The rear and top of a cart's hood, over its battery and electrics. x is from the front of the base, z from the hood's lower edge.
- The hood's side pieces meet it along a line that rises from x −500, z 102 to x −360, z 207, then runs level to the front. They stand at y ±320 up to z 102, and slope from y ±256 there to ±154 at the top.
- The deck's rim behind is at x −498 and reaches up to z 37, with M5 threads at y ±302, z 24.
- A mast, 187 mm wide with its rear at x −241, rises through the top. The hood goes on from behind with the mast in place.
- The battery lifts out through the top: 88 × 226 mm, centred at x −301, with 20 mm cut off its front left corner.
- Up to 165 W of heat arises inside while the lift lowers.
- 150 a year.

One sheet makes wall, slope and top with two bends, so no seam crosses the surfaces that people see. I take 1.9 mm DC01, laser-cut and folded at 2 mm inside radius, then welded to the sides.

The top has a notch, open to the front, with 1.5 mm beside the mast and 5 mm behind it. So the hood slides on from the rear and off again for service. The battery's opening follows the pack with 2 mm all round. Its cut corner keeps a wrongly turned pack out.

Between opening and notch only 9 mm of sheet is left. That strip is the weak place when the hood is handled off the cart.

For the heat, the rear wall has 52 slots of 28 × 9 mm, in 13 columns and 4 rows, about 12,000 mm² in all. The deck's rim lies right behind the lowest row and shuts it, so air passes only through the other 39 slots, about 9,100 mm². The rows must move up and closer together: 14 mm apart, with their middles from z 46 to z 88, all four clear the rim and the bend above, and the full 12,000 mm² is open.

Screw holes are 6.5 mm for M5, which takes up the errors of folding and welding. A 10 mm hole in the top is plugged.

CAD program (FreeCAD, mm):

```python
"""Hood back."""

import math
import FreeCAD as App
import Part
from FreeCAD import Vector

T_COVER = 1.52
T_HOOD = 1.9
R_THIN = 2
WIDE = {4: 5.5, 5: 6.5, 6: 7.5}  # clearance that takes up the errors of folding and welding
BASE_L, BASE_Y = 500, 320  # length and half width
SKIRT_Z, LEDGE_Z, HOOD_Z = 208, 310, 415
SLOPE_Y, TOP_Y, TOP_L = 256, 154, 360  # foot and top of the sloping sides; length of the top
HOOD_GAP = 1.5
HOOD_PLUG, HOOD_PLUG_HOLE = (-232, 118), 10
SIDE_SLOPE = math.degrees(math.atan2(HOOD_Z - LEDGE_Z, SLOPE_Y - TOP_Y))
BACK_SLOPE = math.degrees(math.atan2(HOOD_Z - LEDGE_Z, BASE_L - TOP_L))
VENT_L, VENT_W, VENT_PITCH, VENT_RISE, VENT_COLUMNS, VENT_ROWS, VENT_Z = 28, 9, 42, 19, 13, 4, 264
HOOD_SCREW_Z = 232
HOOD_SCREW_Y = 302
BATTERY_X = -301
BATTERY_L = 88
BATTERY_W = 226
BATTERY_PLAY = 1
BATTERY_KEY = 20  # one corner of pack, hood and deck is cut off, so that the pack goes in one way only
MAST_REAR = -248
MAST_Y = 95
MAST_R = 15
COLUMN_Y = MAST_Y - T_COVER


def sin(degrees):
    return math.sin(math.radians(degrees))


def cos(degrees):
    return math.cos(math.radians(degrees))


def tan(degrees):
    return math.tan(math.radians(degrees))


def both_sides(half):
    """An outline that is symmetric about y, from its right half."""
    return [*half, *((-p[0], *p[1:]) for p in reversed(half))]


def outline(corners):
    """A face through corners (x, y) or (x, y, radius)."""
    points = [Vector(c[0], c[1], 0) for c in corners]
    bends = []  # start, middle and end of the arc at each corner
    for i, c in enumerate(corners):
        p = points[i]
        if len(c) < 3 or not c[2]:
            bends.append((p, None, p))
            continue
        r = c[2]
        before = (points[i - 1] - p).normalize()
        after = (points[(i + 1) % len(points)] - p).normalize()
        angle = math.degrees(before.getAngle(after)) / 2
        middle = p + (before + after).normalize() * (r / sin(angle) - r)
        bends.append((p + before * (r / tan(angle)), middle, p + after * (r / tan(angle))))
    edges = []
    for i, (start, middle, end) in enumerate(bends):
        edges.append(Part.LineSegment(bends[i - 1][2], start).toShape())
        if middle is not None:
            edges.append(Part.Arc(start, middle, end).toShape())
    return Part.Face(Part.Wire(edges))


def slab(corners, thickness, plane):
    """Extrudes an outline from its plane."""
    return outline(corners).extrude(Vector(0, 0, thickness)).transformed(plane.toMatrix())


def holes(d, z0, z1, spots, plane=App.Placement()):
    """Cylinders square to a plane, from z0 to z1."""
    return [Part.makeCylinder(d / 2, z1 - z0, Vector(x, y, z0)).transformed(plane.toMatrix()) for x, y in spots]


def fold(plane, y, width, angle, t, r):
    """A bend at the edge of a sheet that lies on the plane, and the plane of the flange: x along the bend, y away from it."""
    centre, along = Vector(0, y, t + r), Vector(1, 0, 0)
    x = width / 2
    corners = [Vector(-x, y, 0), Vector(x, y, 0), Vector(x, y, t), Vector(-x, y, t)]
    profile = Part.Face(Part.makePolygon(corners + corners[:1]))
    bend = profile.revolve(centre, along, angle).transformed(plane.toMatrix())
    turn = App.Placement(Vector(0, 0, 0), App.Rotation(along, angle), centre)
    return bend, plane * turn * App.Placement(Vector(0, y, 0), App.Rotation())


def slots(length, width, spots, plane, depth):
    x, r = (length - width) / 2, width / 2
    edges = [
        Part.LineSegment(Vector(-x, -r, 0), Vector(x, -r, 0)),
        Part.Arc(Vector(x, -r, 0), Vector(x + r, 0, 0), Vector(x, r, 0)),
        Part.LineSegment(Vector(x, r, 0), Vector(-x, r, 0)),
        Part.Arc(Vector(-x, r, 0), Vector(-x - r, 0, 0), Vector(-x, -r, 0)),
    ]
    slot = Part.Face(Part.Wire([e.toShape() for e in edges])).extrude(Vector(0, 0, 2 * depth))
    return [slot.translated(Vector(u, v, -depth)).transformed(plane.toMatrix()) for u, v in spots]


def battery_outline(play=0, r=5):
    """The pack from above, with its keyed corner at the front on the left."""
    x, y, key = BATTERY_L / 2 + play, BATTERY_W / 2 + play, BATTERY_KEY + 0.6 * play
    return [(-x, -y, r), (x, -y, r), (x, y - key), (x - key, y), (-x, y, r)]


def hood_inside(z):
    """Where the inner faces of the back and side slopes meet at a height: x and y."""
    return (-BASE_L + (z - LEDGE_Z) / tan(BACK_SLOPE) + T_HOOD / sin(BACK_SLOPE), SLOPE_Y - (z - LEDGE_Z) / tan(SIDE_SLOPE) - T_HOOD / sin(SIDE_SLOPE))


outer = R_THIN + T_HOOD
lower, upper = outer * tan((90 - BACK_SLOPE) / 2), outer * tan(BACK_SLOPE / 2)  # taken from the flats by the bends
high, half = LEDGE_Z - SKIRT_Z - lower, BASE_Y - T_HOOD
run = (HOOD_Z - LEDGE_Z) / sin(BACK_SLOPE) - lower - upper
foot = hood_inside(LEDGE_Z + lower * sin(BACK_SLOPE) - T_HOOD * cos(BACK_SLOPE))[1]
crown = hood_inside(HOOD_Z - T_HOOD)[1]
wall = App.Placement(Vector(-BASE_L, 0, 0), App.Rotation(Vector(0, 1, 0), Vector(0, 0, 1), Vector(1, 0, 0)))
long = TOP_L - upper

back = slab(both_sides([(half, 0), (half, high, R_THIN + 0.5)]), T_HOOD, wall)
lower_bend, slope = fold(wall, high, 2 * foot, 90 - BACK_SLOPE, T_HOOD, R_THIN)
slope_sheet = slab(both_sides([(foot, 0), (crown, run)]), T_HOOD, slope)
upper_bend, top = fold(slope, run, 2 * crown, BACK_SLOPE, T_HOOD, R_THIN)
notch, notch_y = long + MAST_REAR + 2, COLUMN_Y + HOOD_GAP  # slides in round the column
top_sheet = slab(both_sides([(crown, 0), (crown, long), (notch_y, long), (notch_y, notch, MAST_R - 2)]), T_HOOD, top)
back = back.multiFuse([lower_bend, slope_sheet, upper_bend, top_sheet]).removeSplitter()

roof = HOOD_Z - SKIRT_Z - T_HOOD
cuts = [slab(battery_outline(2 * BATTERY_PLAY, 6), T_HOOD, App.Placement(Vector(BATTERY_X, 0, roof), App.Rotation()))]
cuts += holes(HOOD_PLUG_HOLE, roof, roof + T_HOOD, [HOOD_PLUG])
vents = [(VENT_PITCH * (i - (VENT_COLUMNS - 1) / 2), VENT_Z - SKIRT_Z + VENT_RISE * (j - (VENT_ROWS - 1) / 2)) for i in range(VENT_COLUMNS) for j in range(VENT_ROWS)]
cuts += slots(VENT_L, VENT_W, vents, wall, T_HOOD)
cuts += holes(WIDE[5], 0, T_HOOD, [(side * HOOD_SCREW_Y, HOOD_SCREW_Z - SKIRT_Z) for side in (-1, 1)], wall)

result = back.cut(cuts).removeSplitter()
Part.show(result)
```
